A jig is laid on a car body by hand and finds its place by a pin in an 8 mm hole. Ten pins a year.

- Distances run along the pin from the face it seats on.
- It is pressed into a reamed 8 mm bore in an aluminium block, 13 mm deep, with a 0.6 mm chamfer at the mouth. It must be pressed to a positive stop. The flat face round the bore is 23.8 mm long.
- The sheet with the hole, 2 mm thick, lies between 13 and 15 mm.
- The pin must enter the hole at least 25 mm before the jig is down, and find it when the fitter is about 1 mm off.
- It should leave about 0.3 mm of play in the hole.
- Side load: 900 N at the sheet.
- Steel edges rub on it at every use.

Sheet edges would soon score a soft pin, so it is turned from O1, hardened to 58 HRC and ground.

The shank is 8.03 mm for a press fit and 12 mm long, so it doesn't bottom in the bore. A collar of 12 mm diameter and 9 mm length stops it on the face and ends 4 mm short of the sheet.

The working diameter is 7.7 mm, 0.3 less than the hole. The pin reaches 47 mm from its seat, so it enters the hole 34 mm before the jig is down. The last 4 mm taper to 5.5 mm, which finds an 8 mm hole from 1.25 mm off centre.

Bending is highest at the seat: 900 N × 15 mm on an 8 mm section gives about 270 MPa. At the collar's front it is about 120 MPa. Both roots have a 0.5 mm radius, because hardened steel cracks from sharp corners.

The part in FreeCAD (millimetres):

```python
"""Round pin."""

import FreeCAD as App
import Part
from FreeCAD import Vector

ROOT_R = 0.5
PRESS = 0.03  # of the ground pins in their H7 seats
PIN_D, PIN_L, PIN_COLLAR, PIN_COLLAR_L, PIN_SHANK, PIN_SHANK_L, PIN_NOSE, PIN_TIP = 7.7, 47, 12, 9, 8, 12, 4, 5.5


def turned(*outline, roots=()):
    """A round piece about z, through these (diameter, z) points; those in roots are rounded."""
    points = [Vector(d / 2, 0, z) for d, z in outline]
    half = Part.Face(Part.makePolygon(points + points[:1]))
    piece = half.revolve(Vector(0, 0, 0), Vector(0, 0, 1), 360)
    edges = [e for e in piece.Edges if isinstance(e.Curve, Part.Circle)
             and any(abs(e.Curve.Radius - d / 2) < 1e-4 and abs(e.Curve.Center.z - z) < 1e-4 for d, z in roots)]
    return piece.makeFillet(ROOT_R, edges) if edges else piece


d = PIN_SHANK + PRESS

result = turned((0, -PIN_SHANK_L), (d - 1, -PIN_SHANK_L), (d, 1 - PIN_SHANK_L), (d, 0), (PIN_COLLAR, 0), (PIN_COLLAR, PIN_COLLAR_L - 0.5), (PIN_COLLAR - 1, PIN_COLLAR_L),
                (PIN_D, PIN_COLLAR_L), (PIN_D, PIN_L - PIN_NOSE), (PIN_TIP, PIN_L), (0, PIN_L), roots=[(d, 0), (PIN_D, PIN_COLLAR_L)])
Part.show(result)
```
